The top jet of an oil diffusion pump needs a cover that closes the jet stack and turns the rising vapour, at about 220 °C, down and outward through a ring gap of 1 to 2 mm. It rests on the top face of the upper stage, whose neck is 31.4 mm across and flares at 45° to 43.4 mm between 20.7 and 26.7 mm below that face, with the neck's top edge and the corner at 43.4 mm rounded to a radius of 4.8 mm; an 8 mm tie rod comes up through the middle, and a spring of 12 mm outside diameter round the rod presses on the cover with 28 N. The vapour leaves the neck through six 8 mm ports in its side, centred 15.2 mm below the top face. A water-cooled cap surrounds it, 93.6 mm in bore at 38 mm below the face, and must stay clear of it; the yearly need is 300, with no tool above €3,000, and the cover is lifted off by hand for cleaning.

This is a small open bell, so it is spun from 1.2 mm 3003 aluminium on cheap formers. The bends have a radius of three thicknesses.

Its socket is 32.1 mm in bore and 8 mm deep, so it ends 3.2 mm above the ports. On the 31.4 mm neck that leaves 0.35 mm all round, enough to lift off by hand and little enough to keep the ring gap within its limits. The flat top sits on the neck and fixes the height.

Below the socket the skirt widens to 54.1 mm inside at 38 mm down. It passes the stage's shoulder with a gap of about 1.5 mm and then opens further, so the vapour speeds up on its way down and out. The lip is about 56 mm outside, which leaves some 19 mm to the cooled cap for the jet.

The rod hole is 8.2 mm. Its ring of 0.1 mm has an area of π × 8.1 × 0.1 = 2.5 mm², about 1% of the 210 mm² in the jet. The flat round the hole is wide enough to seat the 12 mm spring.

The part in CadQuery (millimetres):

```python
"""Jet cap, drawn upside down: z = 0 is the face that rests on the upper stage, and z grows towards the lip."""

import math

import cadquery as cq

JET_T, JET_BLEND, JET_PLAY, JET_STEP = 1.2, 3.6, 0.35, 6
JET_NECKS = (50, 33, 15.7)
TIE_HOLE = 8.2


def jet_skirt(stage, z):
    """The socket over a stage's neck, and the skirt that is the outer lip of its nozzle."""
    r = JET_NECKS[stage] + JET_PLAY
    return [(r, z), (r, z + 8), (r + JET_STEP + 5, z + 38)]


inside = [(TIE_HOLE / 2, 0)] + jet_skirt(2, 0)
t = JET_T

# the outside runs parallel to the inside, one wall thickness away
hole, foot, neck, lip = inside
flare = math.atan2(lip[0] - neck[0], lip[1] - neck[1])
outside = [
    (hole[0], hole[1] - t),
    (foot[0] + t, foot[1] - t),
    (neck[0] + t, neck[1] - t * math.tan(flare / 2)),
    (lip[0] + t * math.cos(flare), lip[1] - t * math.sin(flare)),
]

profile = cq.Sketch().polygon(outside + inside[::-1] + outside[:1])
for (x, z), radius in [
    (foot, JET_BLEND),
    (neck, JET_BLEND),
    (outside[1], JET_BLEND + t),
    (outside[2], JET_BLEND - t),
]:
    corner = cq.selectors.NearestToPointSelector((x, z, 0))
    profile = profile.vertices(corner).fillet(radius).reset()

result = cq.Workplane("XZ").placeSketch(profile).revolve(360, (0, 0, 0), (0, 1, 0))
```
